Six springs of 12 N, at radius 25.75 mm, push this ring against a brake lining of 34 to 46 mm diameter, and a magnet on the springs' side pulls it back by 0.2 mm. The magnet's poles lie inside 39 mm and from 46 to 57 mm, and the ring must carry 0.2 mWb between them; it slides on three fixed 4.5 mm posts at radius 25.75 mm (45, 165 and 285°), which also stop it from turning under 0.5 Nm, round a shaft collar of 31.5 mm and within a room of 58 mm. It may be up to 2 mm thick, and we need 1,500 a year for a robot joint.

The ring is part of the magnet's circuit, so it is plain low-carbon DC01. At 1.5 mm its section at 39 mm diameter is π × 39 × 1.5 = 184 mm², and 0.2 mWb gives 1.1 T, short of saturation.

It faces both poles, from 34 to 57 mm, and clears the turning collar by 1.25 mm. The post holes run out through the rim as slots, since closed holes would leave a web of only 0.35 mm. They are 4.8 mm wide, so the ring slides without binding, and each post takes about 0.5 / (3 × 0.0258) = 6.5 N.

A flat outline suits laser cutting. Both faces are then ground, because the thickness is part of the air gap, and the ring is nickel plated against rust.

The model, in build123d:

```python
"""Armature. Slides on the three posts, which take its torque."""

from math import cos, radians, sin
from build123d import *

BRAKE_D = 57
BRAKE_R = 25.75
BRAKE_SCREWS = (45, 165, 285)
ARMATURE_T = 1.5
PLATE_BORE = 34
POST_D = 4.5
POST_PLAY = 0.3


def polar(radius, angle, side=0):
    """The point so far out at that angle, and so far to its left."""
    a = radians(angle)
    return radius * cos(a) - side * sin(a), radius * sin(a) + side * cos(a)


def circle_of(radius, angles, z=0):
    return Locations(*[Location((*polar(radius, a), z), (0, 0, a)) for a in angles])


def ring(bore, outside, z=0):
    with BuildSketch(Plane.XY.offset(z)) as face:
        Circle(outside / 2)
        Circle(bore / 2, mode=Mode.SUBTRACT)
    return face.sketch


def open_slots(width, radius, spans, z=0):
    """Pockets with round inner ends that run out through a rim; each spans from one angle to another."""
    with BuildSketch(Plane.XY.offset(z)) as slots:
        for first, last in spans:
            with circle_of(radius + width / 2, {first, last}):
                SlotCenterToCenter(width, width)
            if first != last:
                SlotArc(Edge.make_circle(radius, start_angle=first, end_angle=last), width)
                Polygon(polar(radius, first), polar(radius + width, first), polar(radius + width, last), polar(radius, last), align=None)
    return slots.sketch


with BuildPart() as armature:
    extrude(ring(PLATE_BORE, BRAKE_D), ARMATURE_T)
    extrude(open_slots(POST_D + POST_PLAY, BRAKE_R, [(a, a) for a in BRAKE_SCREWS]), ARMATURE_T, mode=Mode.SUBTRACT)

result = armature.part
```
